Design the idler between the last two gears that drive a floor robot's brush roller. It turns on a fixed 2 mm steel pin, between thrust pads 8.2 mm apart. Heights are from the pad on the case's side. A 13-tooth acetal pinion of module 0.7 drives it from 13.65 mm away, at 3.5 to 8.1 mm; it drives a 26-tooth acetal gear 18.2 mm away, at 4.1 to 8.1 mm. Below the pinion, on the same axis, a wheel of 11.35 mm radius turns at 0.1 to 3.5 mm. The roller runs at 1,200 rpm, and a jam puts 0.3 N m on its gear. The pin stands in the cover, opposite the case, and the gear is dropped on to it by hand. Yearly need: 300,000.

The centre distance fixes the teeth: 2 × 13.65 / 0.7 - 13 = 26. Both neighbours are acetal, so I mould this gear in PA6, since unlike plastics wear each other less.

In a jam each mesh carries 300 / 9.1 = 33 N. On a 4 mm face, with a form factor of 0.35, that is about 34 MPa at the tooth root, acceptable for a short stall. The teeth fill the top 4 mm, level with the driven gear.

Below them the neighbouring wheel comes within 13.65 - 11.35 = 2.3 mm of the pin's axis. The hub there is therefore only 4 mm across, which clears it by 0.3 mm and still reaches the lower pad. Overall the gear is 8 mm long, with 0.2 mm of end play.

A recess 1.8 mm deep thins the web to 2.2 mm, nearer the thickness of the teeth, so that the gear shrinks evenly. The bore is 2.1 mm, chamfered at the end that meets the pin first.

CAD program (CadQuery, mm):

```python
"""Roller idler gear. z = 0 is its lower end, 0.1 mm above the pad on the case's side when the end play is shared equally."""

import math
import cadquery as cq

PIN_RUN = 2.1
LEAD_IN = 0.3
GEAR_STACK = 8
BACKLASH = 0.16  # in modules
MODULE, COUNT = 0.7, 26


def polar(r, angle):
    return r * math.cos(math.radians(angle)), r * math.sin(math.radians(angle))


def teeth(module, count, z):
    """Involute teeth of 20 degrees, the first on +x."""
    pressure = math.radians(20)
    pitch = module * count / 2
    base, tip, root = pitch * math.cos(pressure), pitch + module, pitch - module * 1.25
    middle = (base + tip) / 2

    def flank(r, k, side):
        roll = math.acos(min(base / r, 1))
        half = (math.pi / 2 - BACKLASH / 2) / count + math.tan(pressure) - pressure - math.tan(roll) + roll
        return polar(r, 360 * k / count + side * math.degrees(half))

    profile = cq.Workplane("XY", origin=(0, 0, z)).moveTo(*flank(root, count - 1, 1))
    for k in range(count):
        profile = (
            profile.lineTo(*flank(root, k, -1))
            .lineTo(*flank(base, k, -1))
            .threePointArc(flank(middle, k, -1), flank(tip, k, -1))
            .lineTo(*flank(tip, k, 1))
            .threePointArc(flank(middle, k, 1), flank(base, k, 1))
            .lineTo(*flank(root, k, 1))
        )
    return profile.close()


# The large gear of a stage, its web thinned from one face.
z0, z1, hub = GEAR_STACK - 4, GEAR_STACK, 6
inner = MODULE * (COUNT - 3.2) - 3.2
web = (
    cq.Workplane("XY", origin=(0, 0, z0))
    .circle(inner / 2)
    .circle(hub / 2)
    .extrude((z0 + z1) / 2 - 0.2 - z0)
)
gear = teeth(MODULE, COUNT, z0).extrude(z1 - z0).cut(web)

gear = gear.union(cq.Workplane("XY").circle(4 / 2).extrude(z0))
gear = (
    gear.faces(">Z")
    .workplane(origin=(0, 0, GEAR_STACK))
    .cskHole(PIN_RUN, PIN_RUN + 2 * LEAD_IN, 90)
)

result = gear
```
